Three AA cells lie side by side in a toy's plastic bay and are wired in series. This part joins the plus end of one cell to the minus end of its neighbour. One sits at each end of the bay, and at both the plus end is on the same side, seen from the open bay. 200,000 a year.

Datum: bay floor and end wall.

- Cells 14.6 apart, axes 7.35 above the floor.
- On the floor under each plus pip, centred on the cell, a plastic ledge, 4 wide and 3.8 high, reaches 1.1 out from the end wall. It must rise 0.7 past the contact, to keep a reversed cell away.
- Claws 2.4 high stand 0.6 off the end wall, 13 to either side of the middle between the two cells.
- Toward the third cell, 14 from that middle, a plastic rib parts this contact from the next one.
- A slot of 3.2 x 1 through the 1.5 floor, midway between the cells, is free for fastening.
- A steel coil spring is soldered on at the minus end.
- Current: 0.5 A, 1.7 A at stall.
- Stays bright and solderable for years in a playroom.

The ledge fixes the thickness: 1.1 less the 0.7 it must rise leaves 0.4. I blank the plate from DC01 steel and nickel-plate it, so that it resists rust and takes solder. Steel conducts well enough here. Between the cells the plate is at least 9 x 0.4 in section, about half a milliohm, and loses 1 mV at stall.

The plate is 27.8 x 13.2 and covers both cell ends. For the other end of the bay the part is turned half round, so the ledge comes under its other half. With a notch of 4.6 x 4.1 under each cell, one part serves both places, and the ledge has 0.3 of play.

A central tab, 2.4 wide, passes through the floor slot and is bent over behind it, so the contact needs no screw. The claws keep the plate's foot against the wall.

The part in build123d (millimetres):

```python
"""Bridge contact."""

import math
from build123d import *

FRONT = Plane.XZ  # sketches in x and z, heights toward -y, down through the bay's floor
WALL = 1.5
CELL_PITCH = 14.6
CONTACT, CONTACT_HEIGHT, CONTACT_WIDTH = 0.4, 13.2, 13.2
TAB, TAB_X, TAB_LEG = 2.4, {1: 4.5, 2: 0}, 1.8  # a contact's tab: width; off centre, by the plate's cells; length bent over
TAB_NECK = WALL + 0.05 - CONTACT  # from the plate to the bend, whose inner radius is one thickness
PLUS_LEDGE, LEDGE_PLAY = (4, 3.8, 0.7), 0.3  # under each plus pip, it holds a reversed cell off the plate: width, height, rise over the plate; play in the plate's notch


def lean(depth, draft):
    return depth * math.tan(math.radians(draft))


def drawn_in(corners, insets):
    """The corners of a counter-clockwise polygon whose sides have each moved in by their own amount."""
    ways = [(b - a).normalized() for a, b in zip(corners, corners[1:] + corners[:1])]
    return [corner + (ways[k] * insets[k - 1] - ways[k - 1] * insets[k]) / ways[k - 1].cross(ways[k]).Z for k, corner in enumerate(corners)]


def outline(rows, wall=0.0):
    """A face through rows (u, v) or (u, v, corner radius), counter-clockwise, drawn in by wall."""
    corners = [Vector(row[0], row[1]) for row in rows]
    corners = drawn_in(corners, [wall] * len(rows)) if wall else corners
    ends, arcs = [], []
    for k, (row, p) in enumerate(zip(rows, corners)):
        a, b = (corners[k - 1] - p).normalized(), (corners[(k + 1) % len(rows)] - p).normalized()
        if len(row) > 2 and row[2]:
            radius, half = max(row[2] - math.copysign(1, b.cross(a).Z) * wall, 0.3), math.radians(a.get_angle(b)) / 2
            ends.append((p + a * radius / math.tan(half), p + b * radius / math.tan(half)))
            arcs.append(Edge.make_three_point_arc(ends[-1][0], p + (a + b).normalized() * radius * (1 / math.sin(half) - 1), ends[-1][1]))
        else:
            ends.append((p, p))
    return Face(Wire(arcs + [Edge.make_line(p[1], q[0]) for p, q in zip(ends, ends[1:] + ends[:1])]))


def prism(rows, foot, top, at=Plane.XY, draft=0.0, wall=0.0):
    """The outline from height foot to top over a plane. It narrows toward top by draft; a negative draft widens it."""
    low = at.offset(foot) * outline(rows, wall)
    if not draft:
        return Solid.extrude(low, at.z_dir * (top - foot))
    high = at.offset(top) * outline(rows, wall + lean(abs(top - foot), draft))
    return Solid.make_loft([low.outer_wire(), high.outer_wire()], ruled=True)


def contact_outline(cells, tab_length, tip_radius=0.6):
    """A plate across one cell or two, with a tab that passes through the bay's floor, and a notch for a ledge under each cell."""
    half, (left, right) = (CONTACT_WIDTH + (cells - 1) * CELL_PITCH) / 2, (TAB_X[cells] - TAB / 2, TAB_X[cells] + TAB / 2)
    tab = [(left, 0, 0.3), (left, -tab_length, tip_radius), (right, -tab_length, tip_radius), (right, 0, 0.3)]
    reach, depth = PLUS_LEDGE[0] / 2 + LEDGE_PLAY, PLUS_LEDGE[1] + LEDGE_PLAY
    middles = [(k - (cells - 1) / 2) * CELL_PITCH for k in range(cells)]
    notches = [[(x - reach, 0, 0.3), (x - reach, depth, 0.3), (x + reach, depth, 0.3), (x + reach, 0, 0.3)] for x in middles]
    edge = [corner for feature in sorted([tab, *notches]) for corner in feature]
    return [(-half, 0, 0.4), *edge, (half, 0, 0.4), (half, CONTACT_HEIGHT, 1), (-half, CONTACT_HEIGHT, 1)]


cells = 2

left, right, bend = TAB_X[cells] - TAB / 2, TAB_X[cells] + TAB / 2, 2 * CONTACT
with BuildPart() as plate:
    with BuildSketch():
        add(outline(contact_outline(cells, TAB_NECK, 0)))
    extrude(amount=CONTACT, dir=(0, 0, 1))
    revolve(plate.faces().sort_by(Axis.Y)[0], Axis((0, -TAB_NECK, bend), (-1, 0, 0)), 90)
    add(prism([(left, bend), (right, bend), (right, bend + TAB_LEG, 0.6), (left, bend + TAB_LEG, 0.6)], TAB_NECK + CONTACT, TAB_NECK + bend, FRONT))

result = plate.part
```
